Half of a ring that closes the thigh's upper end round a hip drive. Datum: hip axis and tube plane, z outward, thigh downward. The halves meet on the thigh's centre line.

- Drive: 88 mm across, put in from outside with the ring already on. The ring must also come off with the drive in place.
- Thigh's end: socket 31 mm wide, z = −16 to 16, down to 97 mm, then a 25 mm tube.
- Inner lid: 2 mm plate at z = −22 to −20, with screw holes 48 mm out and 18 down, and 26 out and 44 up.
- Other half: 51 mm above the axis it sends a tapping screw across at z = 0 and receives one at z = 14.
- A fixed cover of 57 mm radius begins at z = 26; the thigh turns under it.
- 40 a year, no moulds.

The drive has to pass through the closed ring, so the opening in its outer lip is 91 mm, 1.5 mm clear all round. The ring's outside is 57 mm in radius, flush with the fixed cover, and it ends at z = 24 to leave a 2 mm gap for turning.

Splitting the ring on the centre line lets each half slide off sideways while the drive stays. Above the axis each half has two bosses, one with a 2.3 mm pilot and one with a deep counterbore. One screw thus goes in from each side. Here the head sits at z = 14 and the pilot at z = 0.

Below, half of a 40 mm wide neck runs 100 mm down round the socket, with 3 mm of air beside it, and ends in a 27 mm opening for the tube. Two 9 mm posts take the lid's screws.

PA12 is sintered without a mould, and its slight give suits the tapping screws.

The model, in build123d:

```python
"""Hip cap B."""

import math
from build123d import *

DRIVE_Z = -12  # output face, from the plane of the tubes
FRONT_D = 88
TUBE_D = 25
SOCKET_Z = (-16, 16)
EYE_Z = DRIVE_Z - 8
LID_T = 2
WALL = 1.5
CAP_R, CAP_Z, NECK_W, NECK_END = 57, (EYE_Z - LID_T, 24), 40, 100
CAP_SCREWS = [(side * x, y) for x, y in ((48, -18), (26, 44)) for side in (-1, 1)]
CAP_JOINT_Y, CAP_JOINT_Z = 51, (0, 14)  # the two screws across the top of the cap
OUT = (0, 0, 1)
AFT = (1, 0, 0)
FROM_TOP = (Align.CENTER, Align.CENTER, Align.MAX)
CLEAR = {2.5: 2.9, 3: 3.4, 4: 4.5, 5: 5.5, 6: 6.6}


def sin(a):
    return math.sin(math.radians(a))


def cos(a):
    return math.cos(math.radians(a))


def level(spots, z):
    return [(x, y, z) for x, y, *_ in spots]


def hull(circles, grow=0):
    """The face wrapped round circles (x, y, r), which are listed anticlockwise."""
    circles = [(Vector(x, y), r + grow) for x, y, r in circles]
    normals = []
    for (a, ra), (b, rb) in zip(circles, circles[1:] + circles[:1]):
        normals.append(math.degrees(math.atan2((b - a).Y, (b - a).X) - math.acos((ra - rb) / (b - a).length)))
    on = lambda k, a: circles[k % len(circles)][0] + Vector(cos(a), sin(a)) * circles[k % len(circles)][1]
    edges = []
    for k, after in enumerate(normals):
        before = normals[k - 1]
        edges += [Edge.make_three_point_arc(on(k, before), on(k, before + (after - before) % 360 / 2), on(k, after)), Edge.make_line(on(k, after), on(k + 1, after))]
    return Face(Wire(edges))


def legs_of(path, shift=0, closed=False):
    """Lines (start, end) and arcs (start, middle, end) through corners (x, y, radius), shifted to the left of the way."""
    points, out = [Vector(p[0], p[1]) for p in path], []
    ways = [(b - a).normalized() for a, b in zip(points, points[1:] + points[:1])]
    left = lambda w: Vector(-w.Y, w.X)
    for k, point in enumerate(points):
        if not closed and k in (0, len(points) - 1):
            out.append((point + left(ways[0] if k == 0 else ways[k - 1]) * shift,))
            continue
        a, b, radius = ways[k - 1], ways[k], path[k][2] if len(path[k]) > 2 else 0
        turn = math.atan2(a.cross(b).Z, a.dot(b))
        outward, radius = (left(a) + left(b)).normalized(), math.copysign(radius, turn)
        centre = point + outward * (radius / math.cos(turn / 2))
        if radius and (radius - shift) * radius > 1e-9:
            out.append(tuple(centre - n * (radius - shift) for n in (left(a), outward, left(b))))
        else:
            out.append((point + outward * (shift / math.cos(turn / 2)),))
    legs = []
    for k, leg in enumerate(out):
        legs += [leg] * (len(leg) == 3)
        if (closed or k < len(out) - 1) and (out[(k + 1) % len(out)][0] - leg[-1]).length > 1e-6:
            legs.append((leg[-1], out[(k + 1) % len(out)][0]))
    return legs


def edges_of(legs):
    return [Edge.make_line(*leg) if len(leg) == 2 else Edge.make_three_point_arc(*leg) for leg in legs]


def outline(path, inset=0):
    """The face inside corners (x, y, radius), which are listed anticlockwise."""
    return Face(Wire(edges_of(legs_of(path, inset, True))))


def both_sides(half):
    return half + [(-x, *rest) for x, *rest in reversed(half)]


def slab(face, z0, z1, mode=Mode.ADD, plane=Plane.XY):
    extrude(plane.offset(z0) * face, z1 - z0, dir=plane.z_dir, mode=mode)


def block(x, y, z, mode=Mode.ADD):
    with Locations((min(x), min(y), min(z))):
        Box(abs(x[1] - x[0]), abs(y[1] - y[0]), abs(z[1] - z[0]), align=Align.MIN, mode=mode)


def facing(spots, way):
    return Locations(*[Plane(spot, z_dir=-Vector(way)) for spot in spots])


def pegs(spots, way, d, length, mode=Mode.ADD):
    with facing(spots, way):
        Cylinder(d / 2, length, align=FROM_TOP, mode=mode)


def drilled(spots, way, d, depth, lead_in=0):
    pegs(spots, way, d, depth, Mode.SUBTRACT)
    if lead_in:
        with facing(spots, way):
            Cone(d / 2, d / 2 + lead_in, lead_in, align=FROM_TOP, mode=Mode.SUBTRACT)


PLAN = Plane((0, 0, 0), x_dir=(1, 0, 0), z_dir=(0, -1, 0))  # a sketch of x and z, extruded downward


def cap_outline(inset):
    with BuildSketch() as shape:
        Circle(CAP_R - inset)
        add(outline(both_sides([(NECK_W / 2 - inset, inset - NECK_END, 3), (NECK_W / 2 - inset, 0)])))
        fillet(shape.vertices().filter_by(lambda v: abs(math.hypot(v.X, v.Y) - CAP_R + inset) < 1e-3 and v.Y < -1), 6 + inset)
    return shape.face()


def cap_half(head_z, thread_z):
    """One half of the ring round the hip drive, which comes off with the drive in place."""
    with BuildPart() as cap:
        slab(cap_outline(0), *CAP_Z)
        block((-NECK_W, NECK_W), (-NECK_END - 1, -CAP_R - 5), (SOCKET_Z[1] + WALL + 0.5, CAP_Z[1]), Mode.SUBTRACT)
        slab(cap_outline(WALL), CAP_Z[0], SOCKET_Z[1] + 0.5, Mode.SUBTRACT)
        drilled([(0, 0, CAP_Z[0])], OUT, 2 * (CAP_R - WALL - 1), CAP_Z[1] - CAP_Z[0] - WALL)
        drilled([(0, 0, CAP_Z[0])], OUT, FRONT_D + 3, CAP_Z[1] - CAP_Z[0])
        slab(hull([(0, 0, TUBE_D / 2 + 1), (0, -30, TUBE_D / 2 + 1)]), NECK_END - WALL - 1, NECK_END + 1, Mode.SUBTRACT, PLAN)
        pegs(level(CAP_SCREWS, EYE_Z), OUT, 9, 14)
        drilled(level(CAP_SCREWS, EYE_Z), OUT, 2.3, 9)
        split(bisect_by=Plane.YZ)  # parting
        pegs([(0, CAP_JOINT_Y, z) for z in CAP_JOINT_Z], AFT, 9, 11)
        drilled([(0, CAP_JOINT_Y, thread_z)], AFT, 2.3, 9)
        drilled([(0, CAP_JOINT_Y, head_z)], AFT, CLEAR[3], 3)
        drilled([(3, CAP_JOINT_Y, head_z)], AFT, 6.2, CAP_R)
    return cap.part


part = cap_half(*reversed(CAP_JOINT_Z))
plane = Plane.YZ

with BuildPart() as other:
    add(part)
    mirror(about=plane, mode=Mode.REPLACE)

result = other.part
```
